Two upright rods guide the moving carriage of a hand-screwed clamp, and this is one of them. It stands between two horizontal aluminium beams, each 20 mm thick, whose facing sides must stay 107 mm apart. The carriage slides 60 mm along it on plain bronze bushes of 12 mm bore. The clamp presses with 500 N at 75 mm in front of the rods, and the two rods share the tipping moment. The lab is dry and the clamp moves a few times a day. Twenty rods a year.

Half of 500 N x 75 mm is 19 N m for each rod. Even on the 10 mm ends, the weakest section, that is at most 192 MPa, which hardened shaft steel takes easily. Ground shafting also brings the size and finish that the bronze bushes need, so the running surface isn't machined at all.

Only the ends are turned. Each has a spigot of 9.98 mm diameter, 20 mm long, that fills a 10 mm bore through its beam. The shoulders are 107 mm apart and stand against the beams, so the rods themselves set the gap and keep the beams parallel. The rod is 147 mm long in all and ends flush with the beams' outer faces. Small chamfers on spigots and shoulders help it into the beams and past the bushes. Both ends are alike, so it can't be fitted the wrong way up.

CAD program (CadQuery, mm):

```python
"""Clamp guide."""

import cadquery as cq

LEAD_IN = 0.5
TABLE = 315
STAND_TOP = 475
FOOT_T = 12
STAND_LOW = TABLE + 1 + FOOT_T
BEAM_T = 20
GUIDE = 12
GUIDE_END = 10


end, r, c = (STAND_TOP - STAND_LOW) / 2, GUIDE_END / 2 - 0.01, LEAD_IN
half = [(0, end), (r - c, end), (r, end - c), (r, end - BEAM_T), (GUIDE / 2 - 0.3, end - BEAM_T), (GUIDE / 2, end - BEAM_T - 0.3)]
rod = (  # its shoulders stand between the beams
    cq.Workplane("XZ")
    .polyline(half + [(radius, -z) for radius, z in reversed(half)])
    .close()
    .revolve(360, (0, 0), (0, 1))
)

result = rod
```
